- Carries the needle of a bag closing head to and fro: 56 mm stroke, 2,750 times a minute, in oil.
- Datum: outer end of the rear bush, counting toward the needle, with the bar drawn back.
- Bushes, bore 10 mm: 0 to 20 and 195 to 215. Lip seal: 216 to 220.
- A slit clamp, 16 mm wide, drives the bar at 45 to 61.
- Needle holder: M6 stud whose end lies at 213; its shoulder lies at 229, with a thin locknut before it.
- Behind the rear bush a blind guard, 14 mm bore, ends at -60.
- The bar must fill both bushes and the seal at both ends of the stroke.
- Push from the needle: 490 N at most, when the needle buckles.
- Needed: 400 a year.

The length follows from the stroke. Drawn back, the front end must stay outside the seal: I put it at 223. Driven forward by 56 mm, the rear end must still fill the rear bush, so it may not pass 0. A bar of 280 mm ends at -57 and moves to -1. In the guard it keeps 3 mm of air.

I use hardened shaft steel, ground to 9.96 mm for 0.04 mm of play. It is sold as straight ground bar, and a plain cylinder lets the clamp sit wherever the needle's depth requires.

The front end has an M6 thread 12 mm deep, of which the stud uses 10. Around it 49 mm² of steel remain, so 490 N makes only 10 MPa. The bar weighs 0.17 kg, and its inertia loads the whole drive; one of 12 mm would weigh 44% more. Both ends have 0.5 mm chamfers, which spare the seal when the bar is pushed in.

The part in OpenSCAD (millimetres):

```openscad
// Needle bar. Its front end lies at z = 0, which is 223 in the brief with the bar drawn back; +z points toward the needle.

$fn = 96;

PLAY = 0.04;
BAR_D = 10;
BAR_L = 280;
CHAMFER = 0.5;
TAP_D = 6;
TAP_DEPTH = 12;
PITCH = 1;

// A tapped hole down from the origin, with its pilot drilled two pitches deeper.
module tapped(d, depth, pitch) {
    r = (d - pitch) / 2;
    deep = depth + 2 * pitch;
    rotate_extrude()
        polygon([
            [0, 0.5],
            [d / 2, 0.5],
            [d / 2, -depth],
            [r, -depth],
            [r, -deep],
            [0, -deep - r * tan(20)],
        ]);
}

module needle_bar() {
    r = (BAR_D - PLAY) / 2;
    difference() {
        rotate_extrude()
            polygon([
                [0, 0],
                [r - CHAMFER, 0],
                [r, -CHAMFER],
                [r, -BAR_L + CHAMFER],
                [r - CHAMFER, -BAR_L],
                [0, -BAR_L],
            ]);
        tapped(TAP_D, TAP_DEPTH, PITCH);
    }
}

needle_bar();
```
